The sloping control panel of a shaker has ten push switches and a display window. One skin must cover them, keep spills out and let the user find the keys by touch.

Datum: the panel's upper edge at its centre; x right, y up the slope.

1. It is stuck into a recess 0.3 mm deep. The recess has corners near (±142, −16), (±142, −106) and (±71, −127).
2. The window's clear area is 206 × 21 mm, centred on (−6, −51.5). A flush 212 × 27 mm filter lies there, to be sealed round its edge.
3. Keys: one at (−122, −61.5); three groups of three, 64.7 mm apart, the middle group at (−12, −77.5), (6, −77.5) and (6, −95.5).
4. Under each key a 7 mm cap moves 0.3 mm, in a 15 mm hole.
5. Key force 2 to 5 N, of which the switch takes 1.6 N.
6. Wiped with 70% ethanol.

The skin has to flex thousands of times and stand ethanol, and polyester film does both. But at 0.3 mm the film alone would fill its recess, and even a thin adhesive, 0.05 mm thick, would lift its outer edge proud by that much. So the film is 0.25 mm thick; with 0.05 mm of adhesive it lies flush, with no raised outer edge to peel. Round the window the edge still stands 0.3 mm above the filter, and there only the bond keeps a cloth from lifting it.

It has no openings over the keys, so liquid can't reach the switches. The only cut-out is the 206 × 21 mm window. The filter is 3 mm larger all round, and the foil is stuck to that margin to seal it.

Each key is marked by a hollow ring embossed in the film, 13 mm across and 0.6 mm high. The finger finds the ring, and inside it a flat about 8.6 mm wide rests over the 7 mm cap. The ring lies wholly within the 15 mm hole, so it can move with the key. Its flanks rise 0.6 mm over 1.0 mm, gentle enough to form hot over a tool without tearing the film.

Outline and window are trimmed afterwards, with 3 mm corners outside. The key force still needs a test.

CAD program (CadQuery, mm):

```python
"""Key foil. Closed over the keys; round the window it is stuck to the filter."""

import cadquery as cq

FOIL, FOIL_OUTLINE = 0.25, [(141, -17), (141, -105.5), (71, -126)]  # 0.05 of adhesive, not drawn, makes it flush
WINDOW = (206, 21)
WINDOW_AT = (-6, -51.5)
GROUP = 64.7
KEY = 13
KEY_RISE = 0.6
KEY_FLANK = 1.1
KEYS = [(-122, -61.5)] + [(x + k * GROUP, y) for k in (-1, 0, 1) for x, y in ((-12, -77.5), (6, -77.5), (6, -95.5))]


def both(half):
    """A symmetric outline from its right half."""
    return [*half, *((-x, y) for x, y in reversed(half))]


def flat_foil():
    window = (
        cq.Workplane("XY")
        .center(*WINDOW_AT)
        .rect(*WINDOW)
        .extrude(FOIL)
        .edges("|Z")
        .fillet(1)
    )
    return (
        cq.Workplane("XY")
        .polyline(both(FOIL_OUTLINE[::-1]))
        .close()
        .extrude(FOIL)
        .edges("|Z")
        .fillet(3)
        .cut(window)
    )


def key_rims():
    crest = KEY / 2 - KEY_FLANK
    rim = (
        cq.Workplane("XZ")
        .polyline([
            (2 * crest - KEY / 2, 0),
            (KEY / 2, 0),
            (crest + 0.1, KEY_RISE),
            (crest - 0.1, KEY_RISE),
        ])
        .close()
        .revolve(360, (0, 0), (0, 1))
        .val()
    )
    return cq.Workplane("XY").pushPoints(KEYS).eachpoint(lambda loc: rim.moved(loc), True)


foil = flat_foil().union(key_rims().translate((0, 0, FOIL))).cut(key_rims())

result = foil
```
